- Supports the free end of a long 8 mm lead screw beside a gantry post.
- Datum: the post's outer face, 20 mm wide, with a slot for M5 nuts along its middle.
- The screw's axis is square to that face and 30 mm from the slot's centre line, so it passes in front of the post.
- The screw ends 9.5 mm outside the datum face, and its end should be shrouded.
- Bearing: a bought 608, 8 x 22 x 7 mm, free to slide on the screw.
- Load: about 15 N sideways from misalignment. The motor at the other end takes all the thrust.
- M5 screws with 10 mm washers. It may stand out up to 15 mm from the post.
- Wood and acrylic dust; 5,000 a year.

With no thrust and only 15 N sideways, a flat tab of moulded ABS is enough. I lay it against the post's outer face and let the bearing sit in the part that overhangs the front.

The tab is 10 mm thick, so the screw's end stays 0.5 mm inside it. The bearing goes in from the post's side, into a seat bored to 21.92 mm for a press fit, with 3 mm of wall around it. Behind it a 19 mm relief, 0.8 mm deep, keeps the inner ring from rubbing.

Two M5 screws, 12 mm apart, stand in line along the slot, 30 mm from the bearing's axis. Their washers just clear each other. They bear on a 4.5 mm floor in a pocket, which also keeps the moulding from being thick there.

Seat, pocket and holes all face along the screw's axis, so the mould opens in that one direction and needs no slides.

The model, in FreeCAD:

```python
"""X end block."""

import math
import FreeCAD as App
import Part
from FreeCAD import Vector

PROFILE = 20
M5_CLEAR = 5.5
LEAD_IN = 0.5
BEARING_D = 22
BEARING_W = 7
PRESS = 0.08
AXIS_H = 20  # from the post's front face to the screw's axis
SCREW_D = 8
PLATE_REACH = AXIS_H + PROFILE / 2
BLOCK_R = 13.5
BLOCK_FOOT = 4.5
TAB_T, TAB_HOLES = 10, 12
WALL = 2.5
SIDES = (-1, 1)


def lean(depth, angle):
    return depth * math.tan(math.radians(angle))


def outline(bends, z, inset=0):
    """A closed wire of arcs (x, y, radius, from angle, to angle), counterclockwise, joined by lines."""
    arcs = []
    for x, y, radius, a0, a1 in bends:
        # an inset shrinks the outward bends and widens the inward ones
        r = radius - inset if a1 > a0 else radius + inset
        arcs.append([
            Vector(x + r * math.cos(math.radians(a)), y + r * math.sin(math.radians(a)), z)
            for a in (a0, (a0 + a1) / 2, a1)
        ])
    edges = []
    for i, points in enumerate(arcs):
        edges.append(Part.Arc(*points).toShape())
        following = arcs[(i + 1) % len(arcs)][0]
        if points[2].distanceToPoint(following) > 1e-6:
            edges.append(Part.LineSegment(points[2], following).toShape())
    return Part.Wire(edges)


def tapered(bends, z0, z1, angle=1):
    """A solid with the full outline at z0, narrowing toward z1."""
    inset = lean(abs(z1 - z0), angle)
    return Part.makeLoft([outline(bends, z0), outline(bends, z1, inset)], True, True)


def foot_holes(places, thickness):
    """Cored holes for M5 screws, wider toward the heads."""
    r = M5_CLEAR / 2
    return [Part.makeCone(r, r + lean(thickness, 1), thickness, Vector(x, y, 0)) for x, y in places]


end = PLATE_REACH + PROFILE / 2
outer_r = BLOCK_R + 0.5

corner = 2
plan = [
    (0, 0, outer_r, 90, 270),
    (end - corner, corner - outer_r, corner, -90, 0),
    (end - corner, outer_r - corner, corner, 0, 90),
]
part = tapered(plan, 0, TAB_T)

# the screw heads lie in this pocket
corner = 0.8
x0 = BLOCK_R - 3 + corner
x1 = end - WALL - corner
y1 = outer_r - WALL - corner
y0 = math.sqrt((outer_r + corner) ** 2 - x0 ** 2)  # the bend that touches the round wall
turn = math.degrees(math.atan2(y0, x0))
room = [
    (x1, -y1, corner, -90, 0),
    (x1, y1, corner, 0, 90),
    (x0, y1, corner, 90, 180),
    (x0, y0, corner, 180, 180 + turn),
    (0, 0, outer_r, turn, -turn),
    (x0, -y0, corner, 180 - turn, 180),
    (x0, -y1, corner, 180, 270),
]
part = part.cut(tapered(room, TAB_T, BLOCK_FOOT))

# the bearing's seat with its lead-in, and the relief behind it
seat_r = (BEARING_D - PRESS) / 2
part = part.cut(Part.makeCylinder(seat_r, BEARING_W))
part = part.cut(Part.makeCone(seat_r + LEAD_IN, seat_r, LEAD_IN))
part = part.cut(Part.makeCylinder((BEARING_D - 3) / 2, BEARING_W + 0.8))
part = part.cut(Part.makeCylinder(SCREW_D / 2 + 1, TAB_T))
for hole in foot_holes([(PLATE_REACH, s * TAB_HOLES / 2) for s in SIDES], BLOCK_FOOT):
    part = part.cut(hole)

result = part
Part.show(result)
```
